Each rotor of a small quadcopter needs a frame that holds its motor and shaft in mesh; 400,000 a year, never adjusted.

Datum: rotor axis, x outward along the arm, z from the floor. The 2 mm shaft runs in two bronze bushes, 5.1 mm across and 2 mm long, centres 20 mm apart, the lower one from z 72.8. A 57-tooth gear, module 0.4, turns below z 72.6. Its 10-tooth pinion sits on a motor of 8.5 x 20 mm, shaft down, front at z 74, inboard of the rotor.

Shell bosses clamp the frame between z 73 and 74.1, with 1.4 mm screws at (−20.5, ±4.8). Outboard, shell ribs carry it from below at z 73, from radius 12.5 mm at 0 degrees and 12.1 mm at ±80 degrees. The shell's deck, z 85.75 to 86.5, is open round the shaft and the motor. Shell pins of 1.5 mm stand at (14.2, 0) and (−24.2, 4.8). Motor leads go from its top into the arm below z 80, out of sight. Blades sweep above z 101.

Lift 0.56 N, torque 6.4 mN m, motor heat about 2.6 W, damp air.

The mesh depends on one distance, so both bores belong in one injection moulding, with the motor's bore and the lower bush's seat cored from the same mould half. PA6 stands the motor's heat and holds press fits better than PP, but it swells in damp air. The centres are therefore 13.38 mm, just under the gears' standard 13.4.

A flat plate, 1.1 mm thick, with a half ring and spokes carries two towers. The rotor's tower holds a bush at each end in 5 mm seats.

The motor enters its tower from below along four crush ribs. A seat 1.5 mm long and 8.3 mm across grips its rear end. Six windows, 1.8 mm wide, let the lands between them spring and let heat out. A duct on the inboard side takes the leads down.

The inboard shell pin fits a round hole. The outboard one stands in a slot, with about 0.6 mm of room inward and 0.2 mm outward, so swelling doesn't strain the shell.

The model, in CadQuery:

```python
"""Carrier. Built round the rotor's axis, with the motor toward -x."""

import math
import cadquery as cq

DRAFT = 1
CLEAR_D = 1.6
BOSS_D = 3.1
WALL = 0.75
POD_TOP_Z = 86.5
POD_SCREW = (-20.5, 4.8)  # from the rotor's axis
EAR_Z, EAR_T = 73, 1.1  # the carrier is clamped here between the shells' bosses
CARRIER_PINS = ((14.2, 0), (-24.2, 4.8))
CARRIER_PIN_D = 1.5
PIN_SLOT_IN, PIN_SLOT_OUT = 0.5, 0.1  # the outer pin stands in a slot, along which the nylon carrier swells freely
MOTOR_D = 8.5
MOTOR_L = 20
MODULE = 0.4
PINION_TEETH = 10
GEAR_TEETH = 57
CENTRES = MODULE * (PINION_TEETH + GEAR_TEETH) / 2 - 0.02  # moulded close, as the nylon carrier swells and the motor's press fit pushes it away from the gear
MOTOR_Z = 74
BUSH_H = 2
BUSH_PROUD = 0.2
BUSH_SEAT_D, TOWER_BORE = 5, 4
TOWER_D, TOWER_Z = 6.7, 94.5
TOWER_RIB_T, TOWER_RIB_R, TOWER_SIDE_RIB_R = 1.1, 6.8, 5.7
CAN_D, CAN_Z, CAN_CAP = 10.1, 99, 0.9  # the motor's tower
MOTOR_SEAT_D, MOTOR_SEAT_L, MOTOR_SEAT_LEAD = 8.3, 1.5, 0.4  # the lands between the windows spring, and still grip when the nylon is damp and warm
CRUSH_RIB_BORE, CRUSH_RIB_W = 8.4, 0.4
WINDOW_W, WINDOW_Z, WINDOW_R, WINDOW_ANGLES = 1.8, 89.5, 3.5, (38, 90, 142, -142, -90, -38)
DUCT_W, DUCT_R, CAN_RIB_T = 3.2, 6.1, 1.6
TOWER_EDGE = 0.35
DUCT_Z, DUCT_BORE_W, DUCT_BORE_R = 80, 1.9, 5.3
RING_R = (11.7, 12.9)


def tan(degrees):
    return math.tan(math.radians(degrees))


def polar(radius, degrees, x=0, y=0):
    return (x + radius * math.cos(math.radians(degrees)), y + radius * math.sin(math.radians(degrees)))


def outline(a, b):
    """An outline at the ears' height, bounded by two arcs (x, y, radius) and their common tangents."""
    (xa, ya, ra), (xb, yb, rb) = a, b
    along = math.degrees(math.atan2(yb - ya, xb - xa))
    spread = math.degrees(math.acos((ra - rb) / math.hypot(xb - xa, yb - ya)))
    return (
        cq.Workplane("XY", origin=(0, 0, EAR_Z))
        .moveTo(*polar(ra, along + spread, xa, ya))
        .threePointArc(polar(ra, along + 180, xa, ya), polar(ra, along - spread, xa, ya))
        .lineTo(*polar(rb, along - spread, xb, yb))
        .threePointArc(polar(rb, along, xb, yb), polar(rb, along + spread, xb, yb))
        .close()
    )


def post(d, z0, z1, draft=0.6):
    """A round post or core pin, d across at its free end z1 and wider at its root z0."""
    height = abs(z1 - z0)
    root = d / 2 + height * tan(draft)
    plane = cq.Plane((0, 0, z0), polar(1, 37), (0, 0, z1 - z0))
    solid = cq.Solid.makeCone(root, d / 2, height) if draft else cq.Solid.makeCylinder(d / 2, height)
    return cq.Workplane(obj=solid.moved(plane.location))


def rib(x0, x1, y0, y1, z0, z1, draft=0.6):
    """A rib or block of that size at its free end z1, and wider at its root z0."""
    def ring(grow, z):
        points = [(x0 - grow, y0 - grow, z), (x1 + grow, y0 - grow, z), (x1 + grow, y1 + grow, z), (x0 - grow, y1 + grow, z)]
        return cq.Wire.makePolygon([cq.Vector(*p) for p in points], close=True)
    return cq.Workplane(obj=cq.Solid.makeLoft([ring(abs(z1 - z0) * tan(draft), z0), ring(0, z1)], True))


def eased(body, size):
    """That post or rib with a lead-in round its upper end."""
    return body.faces(">Z").edges().chamfer(size)


def at_motor(body, angle=0):
    """That body moved to the motor's axis, and turned about it."""
    return body.rotate((0, 0, 0), (0, 0, 1), angle).translate((-CENTRES, 0, 0))


def lead_exit():
    return rib(-DUCT_R - 0.4, 0, -DUCT_W / 2 - 0.3, DUCT_W / 2 + 0.3, EAR_Z - 1, DUCT_Z, 0.55)


def can_window():
    return rib(WINDOW_R, CAN_D / 2 + 1, -WINDOW_W / 2, WINDOW_W / 2, CAN_Z + 1, WINDOW_Z, DRAFT)


plate, half, under_deck = EAR_Z + EAR_T, TOWER_RIB_T / 2, POD_TOP_Z - WALL - 0.15
(outer_u, outer_v), inner_pin = CARRIER_PINS
pin_hole, seat_z = CARRIER_PIN_D + 0.16, MOTOR_Z + MOTOR_L - MOTOR_SEAT_L

# half ring, spokes and ears
carrier = (
    cq.Workplane("XY", origin=(0, 0, EAR_Z))
    .circle(RING_R[1]).circle(RING_R[0]).extrude(EAR_T)
    .moveTo(-1.5 - RING_R[1] / 2, 0).rect(RING_R[1], 3 * RING_R[1]).cutBlind(EAR_T)
    .moveTo(0, 0).rect(1.8, 2 * (RING_R[0] + 0.3)).extrude(EAR_T)
    .moveTo(RING_R[0] / 2 + 0.3, 0).rect(RING_R[0], 1.8).extrude(EAR_T)
)
for side in (1, -1):
    ear = outline((POD_SCREW[0], side * POD_SCREW[1], BOSS_D / 2 + 0.2), (-CENTRES - 1, side * 2.8, 2.2))
    carrier = carrier.union(ear.extrude(EAR_T))
carrier = (
    carrier
    # lugs for the shell's locating pins
    .pushPoints([(u + way * 0.8, v) for (u, v), way in zip(CARRIER_PINS, (-1, 1))])
    .slot2D(1.6 + CARRIER_PIN_D + 1.8, CARRIER_PIN_D + 1.8).extrude(EAR_T)
    .moveTo(outer_u + (PIN_SLOT_OUT - PIN_SLOT_IN) / 2, outer_v)
    .slot2D(PIN_SLOT_IN + PIN_SLOT_OUT + pin_hole, pin_hole).cutBlind(EAR_T)
    .moveTo(*inner_pin).circle(pin_hole / 2).cutBlind(EAR_T)
    .pushPoints([(POD_SCREW[0], side * POD_SCREW[1]) for side in (1, -1)])
    .circle(CLEAR_D / 2).cutBlind(EAR_T)
)

carrier = (
    carrier
    .union(eased(post(TOWER_D, EAR_Z, TOWER_Z, 0.55), TOWER_EDGE))
    .union(eased(rib(-CENTRES + 4, TOWER_RIB_R, -half, half, EAR_Z, TOWER_Z, 0.55), TOWER_EDGE - 0.05))
    .union(eased(rib(-half, half, -TOWER_SIDE_RIB_R, TOWER_SIDE_RIB_R, EAR_Z, TOWER_Z, 0.55), TOWER_EDGE - 0.05))
    .union(rib(TOWER_RIB_R - 1, TOWER_RIB_R + 2, -half + 0.1, half - 0.1, plate - 0.1, under_deck, 0.55))  # a knock from below goes to the deck
    .union(at_motor(eased(post(CAN_D, EAR_Z, CAN_Z, 0.55), TOWER_EDGE + 0.15)))
    .union(at_motor(eased(rib(-DUCT_R, 0, -DUCT_W / 2, DUCT_W / 2, DUCT_Z, CAN_Z, 0.55), TOWER_EDGE)))
    .union(at_motor(eased(rib(0, DUCT_R, -CAN_RIB_T / 2, CAN_RIB_T / 2, EAR_Z, CAN_Z, 0.55), TOWER_EDGE)))
)

# The motor goes in from below, along four crush ribs, into a short straight seat with a lead-in and a shoulder
carrier = carrier.cut(at_motor(post(MOTOR_D, EAR_Z - 1, seat_z - MOTOR_SEAT_LEAD, 0.55)))
crush_rib = rib(MOTOR_D / 2 - 0.2, MOTOR_D / 2 + 0.3, -CRUSH_RIB_W / 2, CRUSH_RIB_W / 2, WINDOW_Z + 0.5, MOTOR_Z + 0.5, 0.55)
for angle in WINDOW_ANGLES:
    if abs(angle) != 90:
        carrier = carrier.union(at_motor(crush_rib, angle))
seat_lead = cq.Workplane(obj=cq.Solid.makeCone(MOTOR_D / 2, MOTOR_SEAT_D / 2, MOTOR_SEAT_LEAD))
carrier = (
    carrier
    .cut(at_motor(post(CRUSH_RIB_BORE, EAR_Z, WINDOW_Z + 1, 0)))
    .cut(at_motor(seat_lead.translate((0, 0, seat_z - MOTOR_SEAT_LEAD)), 37))
    .cut(at_motor(post(MOTOR_SEAT_D, EAR_Z, MOTOR_Z + MOTOR_L, 0)))
    .cut(at_motor(post(MOTOR_D - 1, EAR_Z, CAN_Z - CAN_CAP, 0.55)))
    # Its leads run down the inboard duct and leave into the arm
    .cut(at_motor(rib(-DUCT_BORE_R, 0, -DUCT_BORE_W / 2, DUCT_BORE_W / 2, EAR_Z, CAN_Z - CAN_CAP, 0.55)))
    .cut(at_motor(lead_exit()))
)
for angle in WINDOW_ANGLES:
    carrier = carrier.cut(at_motor(can_window(), angle))

seat = BUSH_H - BUSH_PROUD
carrier = (
    carrier
    .cut(post(TOWER_BORE, EAR_Z - 1, TOWER_Z, 0.7))
    .cut(post(BUSH_SEAT_D, EAR_Z - 1, EAR_Z + seat, 0))
    .cut(post(BUSH_SEAT_D, TOWER_Z + 1, TOWER_Z - seat, 0))
)

result = carrier
```
